Join a transformer's upper and lower clamps electrically, and carry its temperature monitor on the same part. An earth fault puts 7.6 kA through it for 0.2 s.

Heights count from the lower clamp's top, depths outward from its screw line. The upper clamp's top is at 685, with its screw line straight above. Each top has two M8 threads 20 apart along the clamp; the clamps can be a millimetre out of line. They are painted.

The high-voltage coil beside it has a round end of radius 180. Its upright axis is 165 along the clamp from the part's middle and 102 inward of the screw line. It stands from height 52.5 to 532.5, and overhangs the lower clamp. The monitor's panel lies on the part's outer face and reaches 110 toward the coil. Keep panel and upright 150 from the resin.

M6 screws hold panel and rating plate at heights 217.5, 337.5, 402.5 and 472.5. An M6 earth screw sits at 157.5, 10 toward the clamp's end. Hung weight: about 1 kg. Make 300 yearly.

One flat bar, bent to a C, can bond the clamps and hold the monitor. I use S235, 40 x 6: stiff enough for the monitor, and thick enough for six turns of M6 thread, so the panels need no nuts.

Taking 58 A√s/mm² for steel, the fault needs 7600 x √0.2 / 58 = 59 mm². The weakest section, across a foot's two holes, keeps (40 - 22) x 6 = 108 mm².

The feet lie flat on the clamps. Their holes are 11 for M8 screws, which gives 1.5 mm of shift each way when the clamps do not line up.

The upright's outer face stands 224 out from the screw line. That puts the near edge of the monitor's panel just over 150 from the resin, and the upright itself about 170.

The bar is bent at an inside radius of 10, then drilled and tapped in a jig, so that the holes do not depend on the bends. Zinc plating keeps the bar's contact faces conductive. The clamps' paint would insulate them: mask the clamps' tops under the feet, or scrape them to bare metal before the bar goes on.

CAD program (OpenSCAD, mm):

```openscad
// Earthing bar. It joins the LV clamps outside the coils, and carries the monitor and its cables.
// x = 0 is the bar's middle, and the clamp's end lies toward -x. y = 0 is the core's middle, 162 inward of the screw line.
// z = 0 is the floor, 172.5 below the lower clamp's top.

$fn = 96;
EPS = 0.01;

BASE_H = 40;
CORE_PAD_T = 10;
WINDOW_H = 540;
CORE_STEPS = [[145, 74], [135, 87], [125, 96], [110, 106], [95, 113], [75, 120], [50, 126]];  // sheet width, half depth of the stack
CORE_W = CORE_STEPS[0][0];
CORE_Y = CORE_STEPS[len(CORE_STEPS) - 1][1];
YOKE_SPAN = WINDOW_H + CORE_W;
LOWER_Z = BASE_H + CORE_PAD_T + CORE_W / 2;
UPPER_Z = LOWER_Z + YOKE_SPAN;
TIE_T = 6;
STRIP_T = 2;
CLAMP_L = 1140;
CLAMP_H = 100;
CLAMP_WEB = 5.3;
CLAMP_Y = CORE_Y + STRIP_T + TIE_T;
WEB_Y = CLAMP_Y + CLAMP_WEB;
GAUGE_Y = CLAMP_Y + 28;

// it bonds the upper clamp to the lower one
EARTH_BAR_W = 40;
EARTH_BAR_T = 6;
EARTH_BAR_BEND = 10;
EARTH_BAR_SCREWS = 20;
EARTH_BAR_X = (EARTH_BAR_W - CLAMP_L) / 2;
EARTH_BAR_Y = 386;  // its outer face; the upright stands 170 clear of the HV coil

MONITOR_Z = 450;
BRACKET_SCREWS = 120;
RATING_Z = 610;
RATING_SCREWS = 70;
PANEL_SCREW_Z = [
    for (row = [[MONITOR_Z, BRACKET_SCREWS], [RATING_Z, RATING_SCREWS]], s = [-1, 1])
        row[0] + s * row[1] / 2
];
PE_SCREW_X = EARTH_BAR_X - 10;
PE_SCREW_Z = 330;
M6 = 6;
CLEAR_10 = 11;  // ISO 273, medium

EARTH_BAR_FEET = [
    for (level = [LOWER_Z, UPPER_Z], s = [-1, 1])
        [s * EARTH_BAR_SCREWS / 2, GAUGE_Y, level + CLAMP_H / 2]
];
ARM_Z = [for (level = [LOWER_Z, UPPER_Z]) level + (CLAMP_H + EARTH_BAR_T) / 2];
EARTH_BAR_TAPS = [
    for (z = PANEL_SCREW_Z) [0, EARTH_BAR_Y, z],
    [PE_SCREW_X - EARTH_BAR_X, EARTH_BAR_Y, PE_SCREW_Z]
];

// Area within the bends, rounded about their common centres (y, z).
module bend_outline(r) {
    inset = EARTH_BAR_T / 2 + EARTH_BAR_BEND;
    offset(r = r)
        translate([0, ARM_Z[0] + inset])
            square([EARTH_BAR_Y - EARTH_BAR_T - EARTH_BAR_BEND,
                    ARM_Z[1] - ARM_Z[0] - 2 * inset]);
}

// The edge of the bent strip (y, z).
module bent_section() {
    intersection() {
        difference() {
            bend_outline(EARTH_BAR_BEND + EARTH_BAR_T);
            bend_outline(EARTH_BAR_BEND);
        }
        translate([WEB_Y, 0])
            square([EARTH_BAR_Y, UPPER_Z + CLAMP_H]);
    }
}

difference() {
    rotate([90, 0, 90])
        linear_extrude(height = EARTH_BAR_W, center = true)
            bent_section();

    for (place = EARTH_BAR_FEET)
        translate(place - [0, 0, EPS])
            cylinder(d = CLEAR_10, h = EARTH_BAR_T + 2 * EPS);

    for (place = EARTH_BAR_TAPS)
        translate(place + [0, EPS, 0])
            rotate([90, 0, 0])
                cylinder(d = M6, h = EARTH_BAR_T + 2 * EPS);
}
```
